- Shuts the top of a small plastic case over a servo drive, at the foot of a robot's column, so that nothing falls onto the plugs.
- Case: 68 wide, 40 deep from the wall it is fixed to, open above. Two M3 threads lie 34 from that wall, 23 and 45 from the left side.
- A moving carriage comes down to 4 mm above the case's rim, from the wall out to 30 mm.
- It is taken off to check the plugs.
- Cool, damp air; no load but a hand.
- Quantity: 150 a year.

With 4 mm under the carriage, the lid has to be thin and flat, and nothing may stand up over its rear part. A plain laser-cut plate does it: 1.9 mm aluminium, powder-coated against the damp. It leaves about 2 mm under the carriage.

Both screws sit in the front strip, which the carriage never covers, so their button heads may stand proud. They go through 3.4 mm holes.

The outline follows the case, 68 wide, but is 39.5 deep instead of 40. That half millimetre keeps the rear edge off the wall, so the screws always find their threads. The front edge lies flush with the case, and the corners have a 2 mm radius.

CAD program (build123d, mm):

```python
"""Case lid. z = 0 is its underside, on the case's rim; the wall is at y = -40, and the case's left side at x = -58."""

from build123d import *

def grid(us, vs):
    return [(u, v) for u in us for v in vs]


CLEARANCE = {2: 2.4, 2.5: 2.9, 3: 3.4, 4: 4.5, 5: 5.5, 6: 6.6, 8: 9}  # ISO 273 medium
SHEET = 1.9
CHEEK_T = 10
COLUMN_D = 60
CHEEK_OUT = COLUMN_D / 2 + CHEEK_T
CASE_X = (-58, 10)
CASE_Y = (-80, -CHEEK_OUT)
CASE_LID_HOLES = grid((-35, -13), [-74])
CUT = Mode.SUBTRACT


def outline(corners, radius=0, mode=Mode.ADD):
    """A closed outline in the open sketch; a third number gives a corner a radius of its own."""
    turn = sum(a[0] * b[1] - b[0] * a[1] for a, b in zip(corners, corners[1:] + corners[:1]))
    face = Face(Wire.make_polygon([c[:2] for c in (corners if turn > 0 else corners[::-1])]))
    for c in corners:
        if r := (c[2] if len(c) > 2 else radius):
            face = face.fillet_2d(r, [face.vertices().sort_by_distance(c[:2])[0]])
    add(face, mode=mode)


def corners_of(us, vs):
    return [(us[0], vs[0]), (us[1], vs[0]), (us[1], vs[1]), (us[0], vs[1])]


def window(us, vs, radius=0, mode=Mode.ADD):
    outline(corners_of(us, vs), radius, mode)


def discs(points, d, mode=Mode.ADD):
    with Locations(*points):
        Circle(d / 2, mode=mode)


with BuildPart() as part:
    with BuildSketch():
        window(CASE_X, (CASE_Y[0], CASE_Y[1] - 0.5), 2)
        discs(CASE_LID_HOLES, CLEARANCE[3], CUT)
    extrude(amount=SHEET)

result = part.part
```
